- Job: outer left longitudinal member of a robot cell's skid, and duct for two 8 mm cables.
- Datum: rear end, x forward, y outboard from the centreline. Length 3,386 mm.
- Six cross members, 100 × 100 mm, meet the inner side at x = 50, 746, 1,171, 1,774, 2,555 and 3,336.
- Jacking feet lie under it at x = 366 and 3,006.
- M10 screws enter from above at (90, 0), (260, 0), (757, 66), (787, 66), (1,762, 21), (1,762, −9), (2,278, −68), (2,814, −68), (3,231, 66), (3,261, 66), (3,326, −63), (3,326, −33).
- M16 × 1.5 cable glands: on top at (426, −44), (426, −4), (3,362, −38); in the inner side at x = 2,346, 15 mm below mid-height.
- M5 earth screw on top at (186, 64).
- Load: 12.5 kN, half the cell, between the feet. Indoors.
- 25 a year.

The screw pattern settles the section. The M10 holes reach 68 mm from the centreline, so their threads need a flat top of at least ±73 mm. A rectangular tube 180 mm wide with 15 mm corners is flat to ±75 mm; one of 160 mm with the same corners stops at ±65 mm and fails.

I saw it from hot-finished S235 tube, 180 × 100 × 10 mm, ordered with corners of 17 mm at most. Cold-formed tube of this wall has corners of 20 mm or more, so its flat stops at ±70 mm or less and fails. The 10 mm wall gives each M10 a full diameter of thread without nuts, which nobody could reach inside. It takes the glands' threads too. The height matches the cross members, so the skid's top is flush.

With all 12.5 kN at mid-span between the feet, 2,640 mm apart, the moment is 8.25 kN m and the stress about 50 MPa.

The clear inside, 160 × 80 mm, leaves ample room for two cables. The holes are drilled through a template after the skid is welded, so weld distortion does not shift them. Then the skid is coated, with every thread plugged: paint in the M5 thread could cut the skid off from its earth.

The part in build123d (millimetres):

```python
"""Left runner, drawn along z from its rear end: the brief's x is z here, its y is x, and y points up from mid-height."""

import math
from build123d import *

COARSE = {3: 0.5, 4: 0.7, 5: 0.8, 6: 1, 8: 1.25, 10: 1.5, 12: 1.75, 16: 2, 20: 2.5, 24: 3}
X = Vector(1, 0, 0)
Y = Vector(0, 1, 0)


def polar(radius, angle):
    return radius * math.cos(math.radians(angle)), radius * math.sin(math.radians(angle))


def facing(way, x=0, y=0, z=0):
    """A place on a face whose outward normal is way."""
    return Location(Plane((x, y, z), x_dir=Y if abs(way.X) > 0.5 else X, z_dir=way))


def sunk(places, depth):
    return [place * Pos(0, 0, -depth) for place in places]


def outline(corners, radius=0):
    """A polygon through (x, y) or (x, y, corner radius)."""
    if sum(a[0] * b[1] - b[0] * a[1] for a, b in zip(corners, [*corners[1:], corners[0]])) < 0:
        corners = corners[::-1]
    points, arcs = [Vector(c[0], c[1]) for c in corners], []
    for k, corner in enumerate(corners):
        r, p = corner[2] if len(corner) > 2 else radius, points[k]
        a, b = (points[k - 1] - p).normalized(), (points[(k + 1) % len(points)] - p).normalized()
        half = math.radians(a.get_angle(b)) / 2
        arcs.append((p + a * (r / math.tan(half)), p + (a + b).normalized() * (r / math.sin(half) - r), p + b * (r / math.tan(half))) if r else (p,))
    with BuildSketch() as sketch:
        with BuildLine():
            for before, arc in zip(arcs[-1:] + arcs, arcs):
                Line(before[-1], arc[0])
                if len(arc) > 1:
                    ThreePointArc(*arc)
        make_face()
    return sketch.sketch


def spun(corners, radius=0):
    """A half section (r, z) turned about z."""
    with BuildPart() as part:
        revolve(Plane.XZ * outline(corners, radius), Axis.Z)
    return part.part


FEATURES = []  # a record of what the machines cut, in the order drawn


def feature(kind, places=(Location(),), cutter=None, **sizes):
    FEATURES.extend(dict(sizes, kind=kind, place=place) for place in places)
    if cutter and places:
        add([place * cutter for place in places], mode=Mode.SUBTRACT)


def drill_point(d, depth):
    return [(d / 2, -depth), (0, -depth - d / 2 / math.tan(math.radians(59)))]


def tapped(places, size, depth, through=False, pitch=0):
    pitch = pitch or COARSE[size]
    core, drilled = round((size - pitch) * 10 + 0.1) / 10, depth + 2.5 * pitch
    end = [(0, -depth)] if through else [(core / 2, -depth), *drill_point(core, drilled)]
    feature("tap", places, spun([(0, 0), (size / 2, 0), (size / 2, -depth), *end]), d=size, pitch=pitch, core=core, depth=depth, drilled=drilled, through=through)


def sawn(length, **section):
    """A length of stock along z from 0."""
    feature("sawn", length=length, section=section)
    with BuildSketch() as sketch:
        if section["type"] == "box":
            RectangleRounded(section["w"], section["h"], section["r"])
            RectangleRounded(section["w"] - 2 * section["wall"], section["h"] - 2 * section["wall"], section["r"] - section["wall"], mode=Mode.SUBTRACT)
        elif section["type"] == "polygon":
            add(outline(section["outline"]))
            for hole in section.get("holes", []):
                add(outline(hole), mode=Mode.SUBTRACT)
        elif section["type"] == "angle":
            Rectangle(section["w"], section["wall"], align=Align.MIN)
            Rectangle(section["wall"], section["h"], align=Align.MIN)
        else:
            Circle(section["d"] / 2)
            if section["type"] == "tube":
                Circle(section["d"] / 2 - section["wall"], mode=Mode.SUBTRACT)
    extrude(sketch.sketch, length)


def box_tube(size, length):
    w, h, wall = size
    sawn(length, type="box", w=w, h=h, wall=wall, r=1.5 * wall)


DECK = 125
RIGHT, LEFT = -1, 1
SIDES = (RIGHT, LEFT)
SKID_REAR, SKID_FRONT, SKID_HALF = -1386, 2000, 978
DECK_SHEET = 3
RUNNER = (180, 100, 10)
SKID_MIDDLE = DECK - DECK_SHEET - RUNNER[1] / 2
OUTER_RUNNER, INNER_RUNNER = SKID_HALF - RUNNER[0] / 2, 438
PLATE_ANCHORS = [(x, s * 400) for s in SIDES for x in (-490, -230, 30, 290)]
BED_X = 1160
BED_SIZE = (914, 1524)
BED_FLANGES = (-268, 268)
FLANGE_SCREW = 58
BED_ANCHORS = [(BED_X + x, s * (BED_SIZE[1] / 2 + FLANGE_SCREW)) for s in SIDES for x in BED_FLANGES]
POST = (60, 40, 3)
SHORT_BAY = 1000
LONG_BAY = 1494
GUARD_REAR, GUARD_SIDE, REAR_POST, DOOR_POST = -684, 954, 150, 770
GUARD_MIDDLE = GUARD_REAR + POST[0] + SHORT_BAY
GUARD_FRONT = GUARD_MIDDLE + POST[0] + LONG_BAY
REAR_WALL, FRONT_WALL = GUARD_REAR - 10, GUARD_FRONT + 10
POST_FEET = [foot for s in SIDES for foot in ((GUARD_REAR + 30, s * GUARD_SIDE, 0), (GUARD_MIDDLE, s * (GUARD_SIDE - 20), -90 * s), (GUARD_FRONT - 30, s * GUARD_SIDE, 180),
                                              (REAR_WALL + 20, s * REAR_POST, 0), (FRONT_WALL, s * (DOOR_POST + 30), 90 * s))]
POST_FOOT_SCREWS = (25, 55)
CABINET_FRONT = -1326
CABINET_BACK = -938
CABINET_ANCHORS = [(x, y) for x in (CABINET_FRONT + 30, CABINET_FRONT + 200) for y in (INNER_RUNNER, OUTER_RUNNER)]  # reached from above, through the cabinet's floor
HOPPER = Pos(-1082, -692)
STAND_HALF = 217
HOPPER_ANCHORS = [(HOPPER.position.X, HOPPER.position.Y + s * STAND_HALF) for s in SIDES]
BED_LEAD = (BED_X - 200, 680)
SKID_EARTH = Pos(-1200, 952, DECK)
GLANDS = {
    "bed": facing(-Y, BED_LEAD[0], OUTER_RUNNER - RUNNER[0] / 2, SKID_MIDDLE - 15),
    "door": Pos(FRONT_WALL + 36, 850, DECK - DECK_SHEET),
    "bed riser": Pos(CABINET_BACK - 22, 844, DECK - DECK_SHEET),
    "door riser": Pos(CABINET_BACK - 22, 884, DECK - DECK_SHEET),
}
POST_ANCHORS = [(x + polar(out, a)[0], y + polar(out, a)[1]) for x, y, a in POST_FEET for out in POST_FOOT_SCREWS]
DECK_ANCHORS = PLATE_ANCHORS + BED_ANCHORS + POST_ANCHORS + CABINET_ANCHORS + HOPPER_ANCHORS
y = OUTER_RUNNER

with BuildPart() as part:
    box_tube(RUNNER, SKID_FRONT - SKID_REAR)
    tapped([facing(Y, v - y, RUNNER[1] / 2, u - SKID_REAR) for u, v in DECK_ANCHORS if abs(v - y) < RUNNER[0] / 2], 10, RUNNER[2], through=True)
    if y == OUTER_RUNNER:
        tapped([facing(X, SKID_REAR, y, SKID_MIDDLE).inverse() * at for at in GLANDS.values()], 16, RUNNER[2], through=True, pitch=1.5)
        tapped(sunk([facing(X, SKID_REAR, y, SKID_MIDDLE).inverse() * SKID_EARTH], DECK_SHEET), 5, RUNNER[2], through=True)

result = part.part
```
